We need a folding propeller blade for rotors that turn anticlockwise seen from above, two blades to a rotor.

The blade pivots on a vertical Ø4.95 steel bush, 24 mm from the rotor shaft. Between a friction ring below and a shim above, 5.0 mm of height is free for its root; 11 mm wide hub bars lie beyond both. By hand it must swing at least 100° either way from straight out. Neighbouring shafts are 480 mm apart, and the tips must pass with at least 20 mm between them.

Each rotor lifts 15 N in hover at 4,000 rpm and 40 N at 6,490 rpm. Power in hover matters most, so use the disc that you have. Outdoor use, damp included. Six of this hand per aircraft: 3,000 a year.

Hover power falls as the disc grows, so the tip goes out to 204.5 mm from the pivot. That makes a 457 mm propeller with 23 mm between neighbours.

At 6,490 rpm the pull decides the root. A 15 g blade with its centre 98 mm from the shaft pulls 0.015 × 0.098 × 680² = 680 N. The root is 14 mm wide and 5 mm thick round a 5.1 mm hole, which gives 680 / (8.9 × 5) = 15 MPa. The hole's edge sees more and needs a spin test. Glass-filled PA6, moulded from a gate at the root, lays its fibres along this pull.

The chord is widest, 44.4 mm (42.5 mm seen from above), at 42 mm from the pivot. Pitch falls from 17° there to 7.5° at the tip, where the air meets the blade faster. Thickness falls from 4 to 1.1 mm, and the trailing edge keeps 0.8 mm so that the mould fills. Inside the blade the flat root thins to a tongue.

CAD program (build123d, mm):

```python
"""Anticlockwise blade."""

import math
from functools import cache
from build123d import *

PROP_D, PIVOT_R = 457, 24
ROOT_T = 5
ROOT_W = 14
ROOT_HEEL = 8
TONGUE = [(10, 7), (26, 3)]
TONGUE_FROM, TONGUE_TIP = 14, 1.4  # the root thins and runs out inside the blade
JOURNAL_D = 4.95
BUSH_PLAY = 0.15
BLADE_ROWS = [(8, 5, -5, 0, 3.2, 0), (18, 7.5, -8.5, 7, 4, 0), (30, 12.5, -20, 15, 3.9, -0.5), (42, 15, -27.5, 17, 3.4, -1),
              (60, 14.5, -25.5, 16, 2.9, -1), (90, 12.5, -19.5, 13, 2.3, -1), (130, 10, -14.5, 10.5, 1.8, -1),
              (170, 7.5, -12, 9, 1.4, -1), (194, 5.5, -11.5, 8, 1.2, -0.5), (PROP_D / 2 - PIVOT_R, 0, -12, 7.5, 1.1, 0)]
TRAILING_EDGE, CAMBER = 0.8, 0.03


def chord_point(row, share, above=0):
    """A point of a blade section: share runs from the leading edge (0) to the trailing edge (1)."""
    x, lead, trail, pitch, _, z = row
    y = lead + (trail - lead) * share
    return Vector(x, y, z + y * math.tan(math.radians(pitch)) + 4 * CAMBER * (lead - trail) * share * (1 - share) + above)


def airfoil(row):
    def half(s):
        form = 2.969 * math.sqrt(s) - 1.26 * s - 3.516 * s ** 2 + 2.843 * s ** 3 - 1.036 * s ** 4  # NACA four-digit thickness
        return (row[4] - 0.3 * TRAILING_EDGE) / 2 * form + TRAILING_EDGE / 2 * s
    shares = [(1 - math.cos(math.pi * i / 8)) / 2 for i in range(9)]
    points = [chord_point(row, s, half(s)) for s in shares[:0:-1]] + [chord_point(row, s, -half(s)) for s in shares]
    return Wire([Edge.make_spline(points, parameters=list(range(len(points)))), Edge.make_line(points[-1], points[0])])


@cache
def make_anticlockwise_blade():
    with BuildPart() as blade:
        with BuildSketch():  # the flat root
            heel = ROOT_W / 2 - ROOT_HEEL
            with Locations((heel, 0)):
                Circle(ROOT_W / 2)
            Polygon((heel, -ROOT_W / 2), *[(x, -y) for x, y in TONGUE], *reversed(TONGUE), (heel, ROOT_W / 2), align=None)
        extrude(amount=ROOT_T / 2, both=True)
        with BuildSketch(Plane.XZ):
            upper = [(-ROOT_W, ROOT_T / 2), (TONGUE_FROM, ROOT_T / 2), (TONGUE[-1][0], TONGUE_TIP / 2)]
            Polygon(*[(x, -z) for x, z in upper], *reversed(upper), align=None)
        extrude(amount=ROOT_W, both=True, mode=Mode.INTERSECT)
        add(Solid.make_loft([airfoil(row) for row in BLADE_ROWS]))
        Cylinder((JOURNAL_D + BUSH_PLAY) / 2, ROOT_T, mode=Mode.SUBTRACT)
    return blade.part


result = make_anticlockwise_blade()
```
